A belt drives the reel of a boat's winch, and the motor needs a support on the side frame, a 6 mm acetal plate that bends easily. Datum: the reel's axis at the frame's outer face; x points to the motor, 32° below the horizontal, y to the upper side.

- Motor shaft at x = 84. The motor sits on a plate 50 mm off the frame, held by M4 screws at (60, 35), (107, 30) and (107, -30). The frame has M4 holes at the same places.
- The reel's bearing housing is 48 mm across and 11.5 mm high, with three M3 threads on a 20 mm radius at 62°, 182° and 302°.
- The reel's pulley, about 80 mm across, starts 27 mm off the frame; its clutch, 45 mm across, starts at 22 mm, with a 26 mm collar from 13 mm. The 9 mm belt runs at 33 mm.
- A removable case covers the reel's pulley and ends at x = 47. Inside, its outline has a radius of 46 mm round the reel's axis and tapers toward one of 32 mm round the motor shaft.

The belt pulls with 158 N at most, preload apart. It must be laid on and tightened in view. Spray and drips. Five a year.

The belt draws motor and reel together 33 mm outside a soft frame: 158 N × 33 mm = 5.2 N·m, even without preload, that would tilt both. So the mount doesn't only stand on the frame. It also grips the bearing housing and closes the force within itself.

Round the motor's pulley runs a 2.4 mm wall, 50 mm high and open toward the reel, where the belt goes on. Three posts in it take M4 inserts at both ends, for frame and motor plate.

From the wall a yoke reaches back to the reel's axis. Its cap fits over the housing with 0.25 mm of play and takes three M3 screws. A 3 mm web between two ribs carries it. The ribs are 25 mm deep, as deep as the pulley above them allows with 2 mm to spare.

A drain hole pierces the wall's lower side at −67° round the motor shaft. The lowest point is at −58°, but a post stands there. At −80° the hole would lie 22° from the lowest point and leave a puddle 1.5 mm deep; at −67° it leaves 0.1 mm and still clears the post. Powder-printed PA12 makes walls, posts and yoke in one piece, without a tool.

CAD program (CadQuery, mm):

```python
"""Motor mount. Open toward the reel, so that the belt is laid on and tightened in plain view.
Here z = 0 is the face under the motor plate, 50 off the frame, and z points to the frame, which lies at z = 50."""

from math import atan2, cos, degrees, hypot, radians, sin, sqrt
import cadquery as cq

PRINT_WALL = 2.4
CLEAR = {2.5: 2.9, 3: 3.4, 4: 4.5, 5: 5.5}
HOUSING_D = 48
HOUSING_HIGH = 11.5
HOUSING_BORE = 27
HOUSING_SCREW_R = 20
BELT_CENTRES = 84
BELT_ANGLE = -32
CASE_BIG_R = 48
CASE_SMALL_R = 34
CASE_END = 47
MOUNT_HIGH = 50
YOKE_REACH, YOKE_RIB, YOKE_THICK, YOKE_PLAY = (54, 39), 25, 3, 0.25  # the mount's yoke caps the reel's bearing housing, so that the belt's pull doesn't bend the frame
PLATE_POSTS = [(-24, 35), (23, -30), (23, 30)]


def polar(r, angle, about=(0, 0)):
    return about[0] + r * cos(radians(angle)), about[1] + r * sin(radians(angle))


def ring_of(r, count, start=0):
    return [polar(r, start + 360 * k / count) for k in range(count)]


def oval(r1, r2, length):
    """An outline round two circles, r1 at the origin and r2 at length along x."""
    angle = 90 - degrees(atan2(r1 - r2, sqrt(length**2 - (r1 - r2) ** 2)))
    a, b, c, d = polar(r1, angle), polar(r1, -angle), polar(r2, -angle, (length, 0)), polar(r2, angle, (length, 0))
    return (
        cq.Workplane("XY")
        .moveTo(*a)
        .threePointArc((-r1, 0), b)
        .lineTo(*c)
        .threePointArc((length + r2, 0), d)
        .close()
    )


SLIP_RING_SCREWS = ring_of(HOUSING_SCREW_R, 3, 30)
MOUNT_POSTS = [(BELT_CENTRES + x, y) for x, y in PLATE_POSTS]


def belt_outline(inset=0):
    return oval(CASE_BIG_R - inset, CASE_SMALL_R - inset, BELT_CENTRES)


YOKE_SEAT = MOUNT_HIGH - HOUSING_HIGH
YOKE_FACE, YOKE_SCREWS = YOKE_SEAT - YOKE_THICK, [polar(HOUSING_SCREW_R, degrees(atan2(y, -x)) - BELT_ANGLE) for x, y in SLIP_RING_SCREWS]


def mount_yoke():
    """A cap on the bearing housing, and a web between two ribs that carries it to the mount's walls, under the reel's pulley and inside the case."""
    seat, (length, half) = HOUSING_D / 2 + YOKE_PLAY, YOKE_REACH
    cap, rib_top = seat + YOKE_THICK, MOUNT_HIGH - YOKE_RIB

    def web(inset, z0, z1):
        corners = [(0, inset - cap), (length, inset - half), (length, half - inset), (0, cap - inset)]
        return cq.Workplane("XY", origin=(0, 0, z0)).polyline(corners).close().extrude(z1 - z0)

    housing = (
        cq.Workplane("XZ")
        .polyline([(0, YOKE_SEAT), (seat, YOKE_SEAT), (seat, MOUNT_HIGH - 0.8), (seat + 0.8, MOUNT_HIGH), (0, MOUNT_HIGH)])
        .close()
        .revolve(360, (0, 0, 0), (0, 1, 0))
    )
    face = cq.Workplane("XY", origin=(0, 0, YOKE_FACE))
    return (
        web(0, rib_top, MOUNT_HIGH)
        .cut(web(YOKE_THICK, rib_top, YOKE_FACE))
        .cut(web(YOKE_THICK, YOKE_SEAT, MOUNT_HIGH))
        .union(face.circle(cap).extrude(MOUNT_HIGH - YOKE_FACE))
        .cut(housing)
        .cut(face.circle((HOUSING_BORE + 2) / 2).extrude(YOKE_THICK))
        .cut(face.pushPoints(YOKE_SCREWS).circle(CLEAR[3] / 2).extrude(YOKE_THICK))
    )


mount = belt_outline().extrude(MOUNT_HIGH)
for x, y in PLATE_POSTS:
    arm = oval(9, 5.5, hypot(x, y)).extrude(MOUNT_HIGH)
    mount = mount.union(arm.rotate((0, 0, 0), (0, 0, 1), degrees(atan2(y, x))).translate((BELT_CENTRES, 0, 0)))
mount = mount.cut(belt_outline(PRINT_WALL).extrude(MOUNT_HIGH))
mount = mount.union(cq.Workplane("XY").pushPoints(MOUNT_POSTS).circle(11.4 / 2).extrude(MOUNT_HIGH))

keep = cq.Workplane("XY", origin=(CASE_END + 0.3, 0, 0)).box(
    2 * BELT_CENTRES - CASE_END - 0.3, 4 * CASE_BIG_R, MOUNT_HIGH, centered=(False, True, False)
)
mount = mount.intersect(keep).union(mount_yoke())
mount = mount.cut(cq.Workplane("XY").pushPoints(MOUNT_POSTS).circle(5 / 2).extrude(MOUNT_HIGH))

# drain, as near the lowest point at -58 as the post allows
drain = cq.Plane(origin=(BELT_CENTRES, 0, MOUNT_HIGH / 2), xDir=(0, 0, 1), normal=(*polar(1, -67), 0))
mount = mount.cut(cq.Workplane(drain).circle(5 / 2).extrude(CASE_BIG_R))

result = mount
```
